Two thin leads run to the lamp in a wafer pre-aligner's sensor head, along a groove in the underside of its arm. Metal sheets slide close beneath. This part shuts the leads in. In mm: x from the leads' line, y from the back of the head's tail, z from the arm's underside.

- Groove: 8 wide, 6.3 deep, from y 0 to the lens holder, which is 38 across with its axis at x 10, y 35. A slot in the holder, 5 wide and equally high, runs on to y 30. The lamp's board hangs in the holder from z 2.2 up.
- Tail: the leads come down an open channel, 12 wide, in its back. M3 threads at x ±10, z -4.7.
- The post that carries the head ends at z -10.2.
- The sheets' top is at z -0.7, and they come to y 13.
- The cover comes off before the lens holder can drop out.
- Clean enclosure; 300 a year.

The leads turn a corner, from the groove into the tail's channel, so the cover is an angle: a flange on the tail and an arm in the groove. It is laser-cut from 1 mm stainless 304, bent once, tumbled so that no edge cuts the leads, and passivated.

The flange, 27 x 7 mm, spans the 12 mm channel and takes both screws. It ends 2 mm above the post.

The arm is 7.4 mm wide, with 0.3 mm of play on each side. It lies 0.5 mm inside the groove, so 1.2 mm above the sheets, and leaves 4.8 mm over it for the leads. At y 16, 1 mm short of the holder, it narrows to a 4.4 mm tongue, 8 mm long. About 5 mm of that lies in the holder's slot, so the leads are covered there too.

Held at one end only, the arm must not sag onto the sheets. For 1 N at the tip it bends 24³ / (3 × 193,000 × 0.62) = 0.04 mm.

The model, in FreeCAD:

```python
"""Lead cover. Shuts the lamp's lead in, from the top of the post along the groove and into the holder's slot.

The brief's zero point lies at x -10, y 31, z 162.2 here; the axes point the same ways.
"""

import math

import FreeCAD as App
import Part
from FreeCAD import Vector

UP = Vector(0, 0, 1)
FRONT = Vector(0, -1, 0)
BACK = Vector(0, 1, 0)
THREAD = {2.5: (0.45, 2.9, 5, 5.6), 3: (0.5, 3.4, 6.2, 6.72), 4: (0.7, 4.5, 8, 8.96)}
LEAD_HOLE = (-10, 166)
TOWER_FOOT = 162.2
TAIL_END = 31
CABLE_WAY = (LEAD_HOLE[0], 30)
LEAD_SLOT_W = 5
LEAD_GROOVE_W = 8
LEAD_COVER_T, LEAD_COVER_Z, LEAD_COVER_YS, LEAD_COVER_PLAY = 1, TOWER_FOOT + 0.5, (47, 55), 0.6
LEAD_COVER_FLANGE = (27, 7)
LEAD_COVER_SCREW_Z = 157.5


def pair(pitch, middle=0):
    return [middle - pitch / 2, middle + pitch / 2]


def grid(us, vs):
    return [(u, v) for u in us for v in vs]


def at_y(points, y):
    return [Vector(x, y, z) for x, z in points]


LEAD_COVER_HOLES = grid(pair(20, CABLE_WAY[0]), [LEAD_COVER_SCREW_Z])


def block(xs, ys, zs, radius=0, along=UP):
    """A rectangle extruded between limits, its corners rounded as seen along an axis."""
    dx, dy, dz = (high - low for low, high in (xs, ys, zs))
    box = Part.makeBox(dx, dy, dz, Vector(xs[0], ys[0], zs[0]))
    if not radius:
        return box
    corners = [e for e in box.Edges if abs((e.Vertexes[1].Point - e.Vertexes[0].Point).dot(along)) > 1e-6]
    return box.makeFillet(radius, corners)


def prism(corners, x, deep):
    """An outline of (y, z) or (y, z, radius) corners, extruded along x from a plane."""
    points = [Vector(x, corner[0], corner[1]) for corner in corners]
    solid = Part.Face(Part.makePolygon(points + points[:1])).extrude(Vector(deep, 0, 0))
    for y, z, radius in (corner for corner in corners if len(corner) == 3):
        middle = Vector(x + deep / 2, y, z)
        solid = solid.makeFillet(radius, [e for e in solid.Edges if (e.CenterOfMass - middle).Length < 1e-4])
    return solid


def bent(corner, legs, t):
    """The section of a sheet bent square at an inside radius of t: its outer corner, and the signed lengths of both legs."""
    (u, v), (du, dv) = corner, legs
    tu, tv = math.copysign(t, du), math.copysign(t, dv)
    return [(u, v, 2 * t), (u + du, v), (u + du, v + tv), (u + tu, v + tv, t), (u + tu, v + dv), (u, v + dv)]


x, (arm, tongue), zs = CABLE_WAY[0], LEAD_COVER_YS, (LEAD_COVER_Z, LEAD_COVER_Z + LEAD_COVER_T)
wide, (flange_w, flange_h) = LEAD_GROOVE_W - LEAD_COVER_PLAY, LEAD_COVER_FLANGE

cover = block(pair(flange_w, x), (TAIL_END, TAIL_END + LEAD_COVER_T), pair(flange_h, LEAD_COVER_SCREW_Z), radius=1, along=FRONT)
cover = cover.multiFuse([
    prism(bent((TAIL_END, zs[1]), (arm - TAIL_END, LEAD_COVER_SCREW_Z - zs[1]), LEAD_COVER_T), x - wide / 2, wide),
    block(pair(LEAD_SLOT_W - LEAD_COVER_PLAY, x), (arm, tongue), zs),
]).removeSplitter()
for point in at_y(LEAD_COVER_HOLES, TAIL_END):
    cover = cover.cut(Part.makeCylinder(THREAD[3][1] / 2, LEAD_COVER_T, point, BACK))

result = cover
Part.show(result)
```
